A bundle of wires, 9.4 mm thick, enters a robot's hollow forearm shaft from behind and twists as the forearm rolls ±180°. It has to be tied down at one point behind the shaft, so that the twist stays in the free length. Please design what holds it there.

Datum is the rear face of the gear case, with the roll axis as centre. The tie point should be about 100 mm behind that face and within 3 mm of the axis. The face offers two M4 threads, 31 mm above the axis and 6 mm to each side. A motor fills the space from 11 mm below the axis downward. The cover behind leaves 156 mm. Cable ties are up to 5 mm wide. Allow a pull of 50 N across the support. 400 a year; dry and enclosed.

The tie point floats 100 mm behind the only threads, so the support is a simple angle: a foot on the gear case and a long leg beside the wires. It is cut by laser from 4 mm S355, 24 mm wide, bent once and zinc-plated.

The leg's face lies 7 mm above the axis. The bundle is tied under it, so its centre is 7 − 4.7 = 2.3 mm from the axis, clear of the motor below. The leg is 110 mm long, with two 4 by 6 mm slots 7 mm from its end, which puts the tie at 103 mm.

A 50 N pull there bends the leg with 50 × 99 = 4,950 N mm. Over 24 × 4² / 6 = 64 mm³ that is 77 MPa, and the leg gives about 0.6 mm. The 30 mm foot has two 4.5 mm holes for the M4 screws. An upward pull bends the foot too. Across the holes it has only 15 × 4² / 6 = 40 mm³, so about 125 MPa, well under the 355 MPa at which S355 yields. Its 18 mm between leg and screw heads tilt the leg by 5,000 × 18 / (210,000 × 128) = 0.0033 rad, which adds 0.3 mm. The tie then moves about 0.9 mm and stands 3.2 mm from the axis while such a pull lasts; at rest it keeps within the 3 mm.

The part in FreeCAD (millimetres):

```python
"""Roll cable stay. z runs backward from the gear case's rear face; x runs up from the leg's lower face, which lies 7 mm above the roll axis."""

import math

import FreeCAD as App
import Part
from FreeCAD import Vector

CLEARANCE = {3: 3.4, 4: 4.5, 5: 5.5, 6: 6.6, 8: 9, 10: 11, 12: 13.5, 16: 18}
STAY_WIDE, STAY_THICK, STAY_BEND, STAY_HOLES = 24, 4, 4, (-6, 6)
TIE_SLOT, TIE_DOWN = (4, 6), 7
STAY_FOOT, STAY_HOLES_OUT = 30, 24
ROLL_STAY = 110


def point(x, z):
    return Vector(x, -STAY_WIDE / 2, z)


def bend(radius, centre):
    """The quarter arc of the bend, from the leg round to the foot."""
    middle = centre - radius * math.sqrt(0.5)
    return Part.Arc(point(centre - radius, centre), point(middle, middle), point(centre, centre - radius)).toShape()


leg = ROLL_STAY

t, r = STAY_THICK, STAY_BEND
c = r + t
profile = Part.Wire([
    bend(r + t, c),
    Part.makeLine(point(c, 0), point(STAY_FOOT, 0)),
    Part.makeLine(point(STAY_FOOT, 0), point(STAY_FOOT, t)),
    Part.makeLine(point(STAY_FOOT, t), point(c, t)),
    bend(r, c),
    Part.makeLine(point(t, c), point(t, leg)),
    Part.makeLine(point(t, leg), point(0, leg)),
    Part.makeLine(point(0, leg), point(0, c)),
])
angle = Part.Face(profile).extrude(Vector(0, STAY_WIDE, 0))

cuts = []
for y in STAY_HOLES:
    cuts.append(Part.makeCylinder(CLEARANCE[4] / 2, t, Vector(STAY_HOLES_OUT, y, 0)))
    cuts.append(Part.makeBox(t, TIE_SLOT[0], TIE_SLOT[1], Vector(0, y - TIE_SLOT[0] / 2, leg - TIE_DOWN - TIE_SLOT[1] / 2)))

result = angle.cut(cuts)
Part.show(result)
```
